This part carries two cable receptacles on top of a motor and covers the holes that their wires come through. Datum: centre of the four M4 threads in the flat that it stands on, x across, y along the motor.

- Flat: 71 wide, from a step 11 high, 31.5 ahead of the datum, to the motor's rear flange, 34 behind it. Beyond its sides the case falls away in hollows of radius 28.5, centred at x ±62, 11 above the flat. M4 threads at (±29, ±25).
- Wires: phase leads rise at x 21 from a bush with an 18 mm rim; signal wires rise between x −16 and 6; an earth screw stands 5.7 high at x −25.
- Power receptacle, x 33: flange 39 square, M3 screws 32 apart, 24 mm body reaching 2.5 below the flange.
- Signal receptacle, x −18: flange 33 square, screws 26 apart, body 18.

Both stand 22.5 above their seat and must end within 44 of the flat. Seal all joints to IP67; the case, block and shells must share one earth. 3,000 a year.

The power flange reaches x 52.5, well beyond the flat, so I make a saddle 108 wide with legs hanging into the hollows, 0.5 mm clear of the case. With its bosses and wells it suits die casting in A380. The faces that seal are milled.

The block is 11.8 high, so the receptacles end 34.3 above the flat. The room inside is 8.3 high, enough for the earth screw.

Earth needs metal contact and the seal needs rubber. Four feet round the M4 screws stand on the case, and between them a seat 1.2 deep squeezes a 1.5 mm gasket by 20%. Each receptacle likewise stands on bare metal, with a 0.8 mm recess for a 1 mm ring.

The power receptacle's well overhangs the flat, so it has a floor of its own there. Its lip is chamfered, because the phase leads bend over it.

CAD program (CadQuery, mm):

```python
"""Connector block."""

import math
import cadquery as cq

WIDTH = 124
HALF = WIDTH / 2
CHANNEL_R = 28.5  # the hollows beside the flat
PAD_Y = 51  # the flat under the connector block
LEAD_EDGE = 1
DIE_STOCK, DIE_DRAFT, DIE_WALL, DIE_CORNER = 0.5, 1.5, 3, 0.8
BLOCK_W = 108
BLOCK_L = 62
BLOCK_H = 11.8
BLOCK_R = 2
BLOCK_ROOF, BLOCK_ROOM_W, BLOCK_ROOM_L, LAND_W, LEGS_APART = 8.3, 62, 52, 73, 71
BLOCK_SCREW_X, BLOCK_SCREW_Y, BLOCK_SINK, BLOCK_BOSS_R, FOOT_R = 29, 25, 4.5, 7.4, 3.8
LEG_GAP, WELL_FLOOR, LIP_L = 0.5, 3.8, 19
SEAT_DEEP = 1.2
SEAT_CORNER = 3
RECESS_DEEP = 0.8
RECESS_W = 4
POWER = dict(x=33, shell=31.5, base=39, screws=32, rear=24, pin=1.6)
FEEDBACK = dict(x=-18, shell=25, base=33, screws=26, rear=18, pin=1)
THREADS = {3: (0.5, 3.4), 4: (0.7, 4.5), 5: (0.8, 5.5), 6: (1, 6.6)}
DRILL_POINT = 140
CONNECTOR_TAP = (3, 6.2, 7.2)


def tan(degrees):
    return math.tan(math.radians(degrees))


def grid(x, y, wide, high):
    return [(x + i * wide / 2, y + j * high / 2) for i, j in ((1, 1), (-1, 1), (-1, -1), (1, -1))]


BLOCK_SCREWS = grid(0, 0, 2 * BLOCK_SCREW_X, 2 * BLOCK_SCREW_Y)
CONNECTOR_SCREWS = [place for c in (POWER, FEEDBACK) for place in grid(c["x"], 0, c["screws"], c["screws"])]


def level(z):
    return cq.Workplane("XY", origin=(0, 0, z))


def rounded(wide, long, r):
    return cq.Sketch().rect(wide, long).vertices().fillet(r)


def cones(places, z, bottom_r, top_r, high):
    """Upright cones that stand on the height z."""
    cone = cq.Solid.makeCone(bottom_r, top_r, high)
    return level(z).pushPoints(places).eachpoint(lambda loc: cone.moved(loc), True)


def drilled_hole(d, deep):
    return (
        cq.Workplane("XZ")
        .polyline([(0, 0), (d / 2, 0), (d / 2, -deep), (0, -deep - d / 2 / tan(DRILL_POINT / 2))])
        .close()
        .revolve(360, (0, 0, 0), (0, 1, 0))
    )


def tapped_hole(d, thread, deep):
    core = drilled_hole(d - THREADS[d][0], deep)
    return cq.Workplane("XY").circle(d / 2).extrude(-thread).union(core)


def block_wells():
    """The seats of the two connectors and the counterbores of the block's screws."""
    top = BLOCK_H + DIE_STOCK
    wells = cones(BLOCK_SCREWS, BLOCK_H - BLOCK_SINK, 3.7, 4, BLOCK_SINK + DIE_STOCK).combine()
    for c, floor in ((POWER, WELL_FLOOR), (FEEDBACK, BLOCK_ROOF - 1)):
        r = c["rear"] / 2 + 0.1
        wells = wells.union(cones([(c["x"], 0)], floor, r, r + (top - floor) * tan(3), top - floor))
    return wells


def block_pockets():
    """The room for the leads and the hollows of the legs, round the bosses."""
    leg = (BLOCK_W - LEGS_APART) / 2 - DIE_WALL - 1.2
    room = level(-1).placeSketch(rounded(BLOCK_ROOM_W, BLOCK_ROOM_L, 3)).extrude(BLOCK_ROOF + 1, taper=3)
    legs = (
        level(BLOCK_ROOF)
        .rarray(LEGS_APART + leg + 1.4, 1, 2, 1)
        .placeSketch(rounded(leg, BLOCK_L - 2 * DIE_WALL - 2, 2))
        .extrude(-CHANNEL_R, taper=-DIE_DRAFT)
    )
    # wall and floor of the power connector's well, where it overhangs the land
    wall_r, wall_h = POWER["rear"] / 2 + DIE_WALL - 0.5, BLOCK_ROOF + 1
    wall = (
        cq.Workplane(obj=cq.Solid.makeCone(wall_r, wall_r + wall_h * tan(3), wall_h, angleDegrees=180))
        .rotate((0, 0, 0), (0, 0, 1), -90)
        .translate((POWER["x"], 0, -DIE_STOCK))
    )
    return (
        room.union(legs)
        .edges(">Z")
        .fillet(DIE_CORNER)
        .cut(cones(BLOCK_SCREWS, -2, BLOCK_BOSS_R - 0.1, BLOCK_BOSS_R + 0.5, BLOCK_H))
        .cut(cones(CONNECTOR_SCREWS, 2, 3, 3.5, BLOCK_ROOF))
        .cut(wall)
    )


def between_feet(wide, long, clear, deep):
    """The cross that lies between the four feet, and keeps clear of them by so much."""
    x, y = BLOCK_SCREW_X - FOOT_R - clear, BLOCK_SCREW_Y - FOOT_R - clear
    across = cq.Workplane("XY").rect(wide, 2 * y).extrude(deep, both=True).edges("|Z").fillet(SEAT_CORNER)
    return (
        cq.Workplane("XY")
        .rect(2 * x, long)
        .extrude(deep, both=True)
        .union(across)
        .edges("|Z")
        .filter(lambda e: math.hypot(abs(e.Center().x) - x, abs(e.Center().y) - y) < 0.01)
        .fillet(FOOT_R + clear)
    )


def block_casting():
    # the legs follow the housing's channels
    channels = (
        cq.Workplane("XZ")
        .pushPoints([(HALF, HALF - PAD_Y), (-HALF, HALF - PAD_Y)])
        .circle(CHANNEL_R - LEG_GAP)
        .extrude(BLOCK_L, both=True)
    )
    below = (
        cq.Workplane("XZ")
        .center(0, -DIE_STOCK - CHANNEL_R / 2)
        .rect(WIDTH, CHANNEL_R)
        .extrude(BLOCK_L, both=True)
        .cut(channels)
    )
    clearance_r = THREADS[4][1] / 2
    return (
        level(BLOCK_H + DIE_STOCK)
        .placeSketch(rounded(BLOCK_W, BLOCK_L, BLOCK_R))
        .extrude(-CHANNEL_R - 2, taper=1)
        .cut(below)
        .cut(between_feet(LAND_W, WIDTH, DIE_STOCK, SEAT_DEEP - DIE_STOCK))
        .cut(block_pockets())
        .cut(block_wells())
        .cut(cones(BLOCK_SCREWS, -DIE_STOCK, clearance_r + 0.4, clearance_r, BLOCK_H - BLOCK_SINK + DIE_STOCK))
    )


LIP_X = BLOCK_ROOM_W / 2 - (WELL_FLOOR + 1) * tan(3)  # where the floor of the power connector's well ends over the room

hole = tapped_hole(*CONNECTOR_TAP).val()
block = (
    block_casting()
    .cut(level(BLOCK_H).rect(WIDTH, WIDTH).extrude(2))
    .cut(level(0).rect(LAND_W, WIDTH).extrude(-2))
    .cut(between_feet(LAND_W, WIDTH, 0, SEAT_DEEP))
)
for c in (POWER, FEEDBACK):
    block = block.cut(level(BLOCK_H).center(c["x"], 0).circle(c["rear"] / 2 + RECESS_W).extrude(-RECESS_DEEP))

# the chamfer on the lip, under the leads
lip = (
    level(WELL_FLOOR)
    .center(LIP_X - LEAD_EDGE / 2, 0)
    .slot2D(LIP_L + 3 * LEAD_EDGE, 3 * LEAD_EDGE, 90)
    .extrude(-1.2 * LEAD_EDGE, taper=45)
)
block = block.cut(lip)
block = block.cut(level(BLOCK_H).pushPoints(CONNECTOR_SCREWS).eachpoint(lambda loc: hole.moved(loc), True))

result = block
```
